- Four of these hold a gearbox behind a steel bulkhead; in front, they also locate a removable plastic guide plate.
- Datum: the bulkhead's front face; forward is positive.
- Bulkhead: 1.9 mm thick, hole 5.5.
- Gearbox: a post tapped M5, 13 deep, begins at -2.4.
- Guide plate: lies from 0 to 4, with a hole of 10.4 mm round each bolt. It is pulled off forwards by hand.
- Rollers turn in front of the plate; the nearest is 30.1 mm from a bolt's axis and has a radius of 25.
- Gearbox and motors weigh about 7 kg, centred some 60 mm behind the bulkhead. The bolts stand 129 apart in height.
- Splashed with vinegar and washed daily.
- 6,000 a year.

The gearbox's overhang is 7 x 9.81 x 60 = 4,100 N mm. Over 129 mm and two bolts, that pulls each upper bolt with about 16 N, so M5 is ample and the post's thread settles the size.

The head does two jobs: it clamps the bulkhead and locates the guide. It is a hexagon 7.94 mm across flats, 9.2 over its corners, so the guide's 10.4 mm hole slips over it. At 3.5 mm high it stays 0.5 below the guide's face. In front of it, a 5 mm peg with a bevelled end runs on to 8 mm, 2.6 clear of the nearest roller.

The shank is 13 mm long and puts 10.6 mm of thread into the post. A relief under the head gives the threading tool its run-out.

Turning from 303 hexagon bar leaves the head's flats as bought, and the steel stands washing if it is kept clean.

CAD program (CadQuery, mm):

```python
"""Guide bolt."""

from math import sqrt
import cadquery as cq

GUIDE = 4

GUIDE_BOLT_PROFILE = [(1.9, -13), (2.5, -12.4), (2.5, -1.6), (1.9, -1.6), (1.9, 0), (5, 0), (5, GUIDE - 0.5), (2.5, GUIDE - 0.5), (2.5, 7), (1.5, 8)]
GUIDE_BOLT_FLATS = 7.938


def solid_of(profile):
    """Closes an outer profile along the axis."""
    return [(0, profile[0][1]), *profile, (0, profile[-1][1])]


hexagon = cq.Workplane("XY").polygon(6, 2 * GUIDE_BOLT_FLATS / sqrt(3)).extrude(20, both=True)

bolt = (
    cq.Workplane("XZ")
    .polyline(solid_of(GUIDE_BOLT_PROFILE))
    .close()
    .revolve(360, (0, 0, 0), (0, 1, 0))
    .intersect(hexagon)
)

result = bolt
```
